The rear half of a robot's round base has two covers of 3 mm ASA sheet, one above the other, and this part keeps their edges in line from inside along the whole 180 degrees; 30 are needed a year. Taking the upper cover's lower edge as height zero, the lower cover ends at -0.5 mm, both have an inner radius of 242 mm, and brackets with M4 threads stand behind them at a radius of 239.85 mm. The upper cover is screwed to these brackets at +10 mm, at 29 and 87.5 degrees to either side of straight back, and must come off while the lower cover keeps the part.

Each cover is a plain bent sheet with no lip of its own, so a separate strip bridges the seam. It stays with the lower cover, bonded over 14.5 mm of its height, and stands 15 mm up behind the upper one, which then can't sink inward at the joint.

Only 2.15 mm is free between covers and brackets. The strip is 2 mm thick, which leaves 0.15 mm for the bracket. It is ASA like the covers, so it bonds well to them and grows with them when warm.

The blank is a straight band 30 mm wide, laser-cut with four 4.5 mm holes and then bent hot to an outer radius of 242 mm. The holes let the upper cover's screws pass through to the brackets, so each screw also clamps the strip.

The model, in OpenSCAD:

```openscad
// Seam strip. Heights count from the floor: the upper cover's lower edge, zero in the brief, is at z = 237. Straight back is -y, bearing 180.

$fn = 96;

WALL = 3;
LIP = 2;
DRUM_R = 245;
INNER_R = DRUM_R - WALL;
LIP_Z = [222, 252];
FLANKS = [90, -90];
FLANK_SCREW_ARC = 5;
FLANK_BEARINGS = [for (b = FLANKS, s = [-1, 1]) b + s * FLANK_SCREW_ARC / 2];
OPEN_SEAM = [40, -40, 151, -151];
SEAM_BEARINGS = concat(OPEN_SEAM, FLANK_BEARINGS);
SHELF_Z = 228;
SHELF_T = 3;
SHELF_TOP = SHELF_Z + SHELF_T;
BRACKET_RISE = 16;
SEAM_ROW = SHELF_TOP + BRACKET_RISE;
CLEAR_4 = 4.5;
DRUM_FN = 720;
eps = 0.1;

// A place whose +y points away from the axis.
module outward(bearing, radius, z) {
    rotate([0, 0, -bearing])
        translate([0, radius, z])
            children();
}

function rear_half(bearings) = [for (b = bearings) if (abs(b) > 90) b];

// A hole down the -z of its place.
module bore(d, depth) {
    translate([0, 0, -depth])
        cylinder(d = d, h = depth + eps);
}

// Part of an upright ring, between two heights and two bearings.
module band(radius, wall, z, bearings) {
    rotate([0, 0, 90 - bearings[1]])
        rotate_extrude(angle = bearings[1] - bearings[0], $fn = DRUM_FN)
            translate([radius - wall, z[0]])
                square([wall, z[1] - z[0]]);
}

SEAM_STRIP_HOLES = [for (b = rear_half(SEAM_BEARINGS)) [b, SEAM_ROW, CLEAR_4]];

module rolled_cover(radius, wall, z, bearings, holes) {
    difference() {
        band(radius, wall, z, bearings);
        for (hole = holes)
            outward(hole[0], radius, hole[1])
                rotate([-90, 0, 0])
                    bore(hole[2], 2 * wall);
    }
}

rolled_cover(INNER_R, LIP, LIP_Z, [90, 270], SEAM_STRIP_HOLES);
```
